This is the base of a server sled that slides on a bay's floor; it carries everything else. Datum: lower left front corner, x right, y rear, z up, mm. 12,000 a year.

- Width 167.2. A bay ledge reaches in to x=163.7 at z 34–40.5. A stop meets the right wall at y=299, above z=30.
- Circuit board underside at z=4, on clinched standoffs (hole 4.2) at (13,14) (146.6,10.9) (123,12) (8,140) (12,266) (156,262) (134.4,44.2) (131.7,109.3) (132,247) (52.4,277.5) (80,70) (80,255) (45,16) (80,16).
- Deck at z=41, slots 12.5x1.6 at x=162.7, y=90 and 190.
- Lever rivet 5.5 at (158.5,6.5), 615 N rearward; its tooth sweeps x>165, y<17, z<3.5.
- Fan cage: right face x=131.2, M3 screw at y=301, z=34.5; pins (hole 4.2) at (26,278.5) (93,278.5); 3 mm peg enters the left wall from behind to y=318, z=13.
- Flush M2.5 screws: floor (80,90) (80,166); left wall z=35, y=40, 225, 276, 283.
- Face panel, flush 2.5 rivets: floor y=5.5, x=32, 66, 125; walls y=5, left z=34, right z=8 and 27.3.

One bent sheet gives floor and walls without a joint: galvanised steel 1.0, made in a progressive die, which 12,000 a year pays for. The lever's rivet sets the check on thickness. Its countersink is 0.5 deep, and half of that is taken off the sheet's 1.0: 615 / (5.5 x 0.75) = 149 MPa in bearing. That is above the 140 MPa at which this steel may yield in tension, but round a hole it yields in bearing only at about 1.5 times as much, 210 MPa, so 1.0 is enough.

The right wall steps in by 4 at z = 33.5. With the deck above, that leaves a groove 7.5 high for the bay's ledge. At y = 299 the upper part of this wall ends, and that edge meets the stop.

Two tabs, 12 long, rise from the stepped wall to z = 43.5 and pass through the deck's slots. The upright for the fan cage's screw is bent up out of the floor, which leaves the opening beside it. The peg's slot is open to the rear, so the cage slides in. The lower right corner is notched for the lever's tooth.

All screws and rivets in the outer faces are countersunk, because the tray slides on the floor and along the walls.

The model, in FreeCAD:

```python
"""Lower tray."""

import math

import FreeCAD as App
import Part
from FreeCAD import Vector

WIDTH = 167.2
DECK = 41
LENGTH = 324
THICK = 1.0
LEDGE, LEDGE_IN, LOWER_TOP = 33.5, 4, 40.5  # the groove that the bay's guide runs in
TAB = 9.5
RIVET_Y = 5
RIVET_HOLE = 2.6
RIVET_HEAD = 3.8
FLAT_HOLE = 2.7
FLAT_HEAD = 3.9
M3_CLEAR = 3.4
CLINCH_HOLE = 4.2
PIN_D = 3
LOWER_RIGHT_RIVETS = [(RIVET_Y, 8), (RIVET_Y, 27.3)]
LOWER_LEFT_RIVETS = [(RIVET_Y, 34)]
FLOOR_RIVETS = [(x, 5.5) for x in (32, 66, 125)]
KEYS, KEY_L = (90, 190), 12  # y of the tabs that rise from the lower right wall through the deck
TIE_SCREWS, SIDE_SCREWS = ([(y, 35) for y in pair] for pair in ((276, 283), (40, 225)))  # (y, z) on the lower left wall
LEVER_SWING = math.radians(60)
PIVOT = (158.5, 6.5)
PIVOT_D = 5.5
PIVOT_SINK = 6.6
TAIL_REACH = 12.5
LEVER_STOP = (
    PIVOT[0] - CLINCH_HOLE / 2 * math.cos(LEVER_SWING) - TAIL_REACH * math.sin(LEVER_SWING),
    PIVOT[1] - CLINCH_HOLE / 2 * math.sin(LEVER_SWING) + TAIL_REACH * math.cos(LEVER_SWING),
)
TAG_X = 13
TAG_POST = (TAG_X, 14)
CPU = (80, 128)
BACKPLATE_HOLES = [(0, -38), (0, 38)]  # the backplate is screwed to the floor, which so carries the sink
BACKPLATE_SCREWS = [(CPU[0] + x, CPU[1] + y) for x, y in BACKPLATE_HOLES]
DECK_POSTS = [(134.4, 44.2), (131.7, 109.3), (132, 247), (52.4, 277.5)]
SHROUD_POSTS = [(CPU[0], 70), (CPU[0], 255)]
BOARD_SCREWS = [TAG_POST, LEVER_STOP, (123, 12), (8, 140), (12, 266), (156, 262)]
BOARD_RESTS = [(45, 16), (80, 16)]
STANDOFFS = BOARD_SCREWS + DECK_POSTS + SHROUD_POSTS + BOARD_RESTS
CAGE_X = (3.6, 131.2)
CAGE_PINS, CAGE_SCREW, CAGE_PEG = [(26, 278.5), (93, 278.5)], (301, 33.5), (318, 12)  # screw and peg: y, and z over the floor

X_AXIS = Vector(1, 0, 0)
Z_AXIS = Vector(0, 0, 1)


def block(x, y, z):
    return Part.makeBox(x[1] - x[0], y[1] - y[0], z[1] - z[0], Vector(x[0], y[0], z[0]))


def prism(span, outline):
    """An outline of (x, z) or (x, z, corner radius), extruded along y from span[0] to span[1]."""
    points = [Vector(p[0], span[0], p[1]) for p in outline]
    face = Part.Face(Part.makePolygon(points + points[:1]))
    body = face.extrude(Vector(0, span[1] - span[0], 0))
    for x, z, radius in (p for p in outline if len(p) == 3):
        corner = Vector(x, sum(span) / 2, z)
        edge = min(body.Edges, key=lambda e: e.CenterOfMass.distanceToPoint(corner))
        body = body.makeFillet(radius, [edge])
    return body


def wall_holes(x, depth, places, diameter):
    """Round holes at (y, z), from x on."""
    return [Part.makeCylinder(diameter / 2, depth, Vector(x, y, z), X_AXIS) for y, z in places]


def wall_slots(x, depth, places, size, radius):
    """Rectangles with rounded corners at (y, z), from x on."""
    slots = []
    for y, z in places:
        slot = Part.makeBox(depth, size[0], size[1], Vector(x, y - size[0] / 2, z - size[1] / 2))
        edges = [e for e in slot.Edges if abs(e.tangentAt(e.FirstParameter).x) > 0.9]
        slots.append(slot.makeFillet(radius, edges))
    return slots


def countersinks(body, points, direction, hole=RIVET_HOLE, head=RIVET_HEAD):
    """Countersunk 90 degree holes that enter the sheet at the points."""
    for point in points:
        body = body.cut(
            [
                Part.makeCylinder(hole / 2, THICK, point, direction),
                Part.makeCone(head / 2, 0, head / 2, point, direction),
            ]
        )
    return body


def on_floor(places):
    return [Vector(x, y, 0) for x, y in places]


def on_wall(x, places):
    return [Vector(x, y, z) for y, z in places]


step = WIDTH - LEDGE_IN
inner, outer = THICK, 2 * THICK  # bend radii
tray = prism(
    (0, LENGTH),
    [
        (0, LOWER_TOP),
        (0, 0, outer),
        (WIDTH, 0, outer),
        (WIDTH, LEDGE, outer),
        (step, LEDGE, inner),
        (step, LOWER_TOP),
        (step - THICK, LOWER_TOP),
        (step - THICK, LEDGE - THICK, outer),
        (WIDTH - THICK, LEDGE - THICK, inner),
        (WIDTH - THICK, THICK, inner),
        (THICK, THICK, inner),
        (THICK, LOWER_TOP),
    ],
)
tray = tray.cut(block((160, WIDTH), (0, TAB + 0.5), (LEDGE - 2 * THICK, DECK)))  # room for the panel's tabs
tray = tray.cut(block((160, WIDTH), (299, LENGTH), (29.5, DECK)))  # this step meets the chassis' rear wall, and stops the sled
tray = tray.cut(block((WIDTH - 2.5, WIDTH), (0, 17.5), (0, 3.6)))  # the lever's tooth swings here
tray = tray.cut(block((91, CAGE_X[1] + 2 * THICK), (291, LENGTH), (0, THICK)))
tray = tray.fuse(wall_slots(step - THICK, THICK, [(y, LOWER_TOP) for y in KEYS], (KEY_L, 6), 1)).removeSplitter()

# What holds a fan cage: an upright for its screw, holes for the keyhole pins, and a slot in the left wall for its peg.
x, (y, z), (peg_y, peg_z) = CAGE_X[1], CAGE_SCREW, CAGE_PEG
upright = prism(
    (y - 7, y + 7),
    [
        (x + THICK / 2 + 5, 0),
        (x, 0, outer),
        (x, THICK + z + 4.5),
        (x + THICK, THICK + z + 4.5),
        (x + THICK, THICK, inner),
        (x + THICK / 2 + 5, THICK),
    ],
)
tray = tray.fuse(upright).removeSplitter()
tray = tray.cut(wall_holes(x - THICK / 2, 2 * THICK, [(y, THICK + z)], M3_CLEAR))
peg_slot = (2 * (LENGTH - peg_y) + PIN_D + 2, PIN_D + 0.4)
tray = tray.cut(wall_slots(0, 2 * THICK, [(LENGTH, THICK + peg_z)], peg_slot, 1.5))

tray = tray.cut([Part.makeCylinder(CLINCH_HOLE / 2, THICK, p) for p in on_floor(CAGE_PINS + STANDOFFS)])

tray = countersinks(tray, on_floor([PIVOT]), Z_AXIS, PIVOT_D + 0.1, PIVOT_SINK)
tray = countersinks(tray, on_floor(FLOOR_RIVETS), Z_AXIS)
tray = countersinks(tray, on_floor(BACKPLATE_SCREWS), Z_AXIS, FLAT_HOLE, FLAT_HEAD)
tray = countersinks(tray, on_wall(0, TIE_SCREWS + SIDE_SCREWS), X_AXIS, FLAT_HOLE, FLAT_HEAD)
tray = countersinks(tray, on_wall(0, LOWER_LEFT_RIVETS), X_AXIS)
tray = countersinks(tray, on_wall(WIDTH, LOWER_RIGHT_RIVETS), -X_AXIS)
tray = tray.cut(wall_holes(WIDTH - THICK, THICK, [(y, 27.3) for y in (20, 263, 289)], 4))
tray = tray.cut(wall_slots(WIDTH - THICK, THICK, [(y, 5.5) for y in (138, 164, 202, 241)], (8, 1.5), 0.5))

result = tray
Part.show(result)
```
